Three horseshoe magnets stand side by side over a small hand generator, and their legs must be held against its two steel pole pieces. Design the part that holds the legs on one pole piece; each generator takes two, so 4,000 a year.

Zero is the middle of the pole piece's length, level with the armature axis.
- Pole piece: 70 mm long, reaching 24 mm above and below zero.
- Magnet legs: 20 mm wide, 8 mm thick, ground flat, centred at -25, 0 and +25 mm. They start 18 mm below zero and run up past the top of the pole piece.
- M4 threads in the pole piece, at ±12.5 mm along and 14 mm up, in the gaps between the legs.

The magnets are hard and cannot be drilled. Each weighs 0.28 kg; allow 10 g in transport, shared by its two legs. Indoors, inside a cabinet.

Since the magnets take no holes, a flat bar across all three legs clamps them, with its screws passing through the 5 mm gaps.

In transport the three legs push with 3 × 14 = 42 N. At a friction of 0.15 that asks for 280 N of clamping, or 140 N a screw, which is light for M4.

The strap is 66 mm long, so it covers the middle leg fully and 18 mm of each outer one. It is 12 mm wide, which leaves 3.75 mm beside each 4.5 mm hole. An M4 pan head is 8 mm across, wider than the gap, so it presses the strap straight onto the edges of the legs and 1.9 mm of thickness is enough.

It is cut from brass sheet, with 3 mm corners, then tumbled. Brass needs no plating here. With no bends, either face can go outward.

CAD program (CadQuery, mm):

```python
"""Magnet strap, drawn lying flat. The origin is at its middle, which sits 14 mm above the brief's zero when fitted; Y runs across its width, Z through its thickness."""

import cadquery as cq

POLE_L = 70
MAGNET_PITCH = 25
STRAP_T = 1.9

strap = (
    cq.Workplane("XY")
    .box(POLE_L - 4, 12, STRAP_T, centered=(True, True, False))
    .edges("|Z")
    .fillet(3)
    .faces(">Z")
    .workplane(origin=(0, 0, STRAP_T))
    .rarray(MAGNET_PITCH, 1, 2, 1)
    .hole(4.5)
)

result = strap
```
